A cabinet for component trays needs its left wall. Measure x inward from the cabinet's left face, y back from its door faces and z up from the cart deck that it is welded to. The back wall stands at y 470 and the roof's underside at z 773.5, with an M4 screw at x 12, y 240. A keypad panel closes the front from z 267 to 546. The panel leaves a recess 95 deep from z 428 to 546, which this wall has to line; the back wall shuts its rear end up to z 455. Doors 20 deep hang below the panel and above it. The upper one, of up to 1.5 kg, turns on a 6 mm pin at x 10, y 10, which stands on the recess's upper edge and is held by the roof at its top. For 600 cabinets a year, used indoors.

One sheet can be wall and recess together, so I fold it from 2 mm DC01 with six bends. Flanges 22 wide at top and bottom meet the roof and the deck. At 600 a year laser and press brake need no tooling of their own, and DC01 folds and welds easily.

Most of the wall begins at y 25, 5 behind the doors, so that they can swing. Only the recess runs forward to y 1.5, just behind the panel's face. Its upper ledge there has a 5.92 hole, a press fit for the hinge pin. The roof holds the pin's other end, so the door doesn't bend the ledge.

The roof's M4 screw is tapped straight into the flange. Two millimetres give it about three turns, enough for a roof that only steadies the pin.

The part in build123d (millimetres):

```python
"""Tower left side. The brief's datum lies at x -295, y -560, z 467 here."""

from typing import NamedTuple
from build123d import *

UP = (0, 0, 1)
DOWN = (0, 0, -1)
BACK = (0, 1, 0)
RIGHT = (1, 0, 0)
CUT = Mode.SUBTRACT


class Bolting(NamedTuple):
    """Like screws that point one way: thread, length, the thickness that they clamp, and the seats of their heads."""

    d: int
    length: int
    grip: float
    way: tuple
    seats: list
    head: str = "Cap"

    def at(self, *places):
        way = (places[0] * Pos(self.way)).position - places[0].position
        return self._replace(way=tuple(round(v, 6) for v in way), seats=[tuple((p * Pos(s)).position) for p in places for s in self.seats])


SHEET = 2
PANEL = 1.5
TOWER_LEFT, TOWER_RIGHT = -295, {"Slim": 57, "Broad": 195}
TOWER_Y, TOWER_Z, TOWER_DOOR_T = (-560, -90), (467, 1242), 20
WAIST_X, WAIST_Z = -200, (895, 1013)


def along(point, way, distance):
    return tuple(Vector(point) + Vector(way) * distance)


def facing(point, way):
    return Plane(point, z_dir=way).location


def outline(*corners):
    """A closed sketch through (u, v) or (u, v, corner radius)."""
    with BuildSketch(mode=Mode.PRIVATE) as sketch:
        Polygon(*[c[:2] for c in corners], align=None)
        for u, v, radius in (c for c in corners if len(c) > 2 and c[2]):
            fillet(sketch.vertices().sort_by_distance((u, v, 0))[0], radius)
    return sketch.sketch


def folded(t, *path):
    """The section of a bent sheet that lies to the left of the path. A bend's inside radius is t, or the corner's third number."""
    points = [Vector(p[:2]) for p in path]
    normals = [Vector(UP).cross(b - a).normalized() for a, b in zip(points, points[1:])]
    near, far = [], []
    for corner, point, before, after in zip(path, points, normals[:1] + normals, normals + normals[-1:]):
        turn, radius = round(before.cross(after).Z, 6), corner[2] if len(corner) > 2 else t
        other = point + (before + after) * (t / (1 + before.dot(after)))
        near.append((point.X, point.Y, turn and radius + t * (turn > 0)))
        far.append((other.X, other.Y, turn and radius + t * (turn < 0)))
    return outline(*near, *far[::-1])


def prism(axis, span, *sketches, mode=Mode.ADD):
    """Extrudes sketches over a span of an axis. Their (u, v) are (y, z) for X, (x, z) for Y and (x, y) for Z."""
    plane, way = {"X": (Plane.YZ, RIGHT), "Y": (Plane.XZ, BACK), "Z": (Plane.XY, UP)}[axis]
    start = Pos(Vector(way) * min(span)) * plane.location
    extrude([start * face for sketch in sketches for face in sketch.faces()], abs(span[1] - span[0]), dir=way, mode=mode)


def rod(starts, way, d, length, mode=Mode.ADD):
    with Locations(*[facing(start, way) for start in starts]):
        Cylinder(d / 2, length, align=(Align.CENTER, Align.CENTER, Align.MIN), mode=mode)


def drill(starts, way, d, depth):
    rod(starts, way, d, depth, CUT)


def thread_depth(bolting):
    return bolting.length - bolting.grip + bolting.d / 2


def tap(*boltings):
    for b in boltings:
        drill([along(s, b.way, b.grip) for s in b.seats], b.way, b.d, thread_depth(b))


HINGE_INSET = 10
HINGE_SEAT_D = 5.92


def roof_bolts(kind):
    """The roofs' screws are tapped straight into the sides, in place of weld nuts"""
    seats = [(TOWER_RIGHT[kind] - 12, y, TOWER_Z[1]) for y in range(-470, -200, 85)]
    return Bolting(4, 8, PANEL, DOWN, [*seats, (TOWER_LEFT + 12, -320, TOWER_Z[1])], "Button")


x, low, top = TOWER_LEFT, TOWER_Z[0], TOWER_Z[1] - PANEL
waist = [(WAIST_X, WAIST_Z[1]), (WAIST_X, WAIST_Z[0])]
front = TOWER_Y[0] + TOWER_DOOR_T + 5
with BuildPart() as part:
    prism("Y", (front, TOWER_Y[1]), folded(SHEET, (x + 22, top), (x, top), (x, WAIST_Z[1]), *waist, (x, WAIST_Z[0]), (x, low), (x + 22, low)))
    prism("Y", (TOWER_Y[0] + PANEL, front), folded(SHEET, (x + 4.5, WAIST_Z[1]), *waist, (x + 4.5, WAIST_Z[0])))
    drill([(x + HINGE_INSET, TOWER_Y[0] + HINGE_INSET, WAIST_Z[1])], UP, HINGE_SEAT_D, SHEET)
    tap(roof_bolts("Slim"))

result = part.part
```
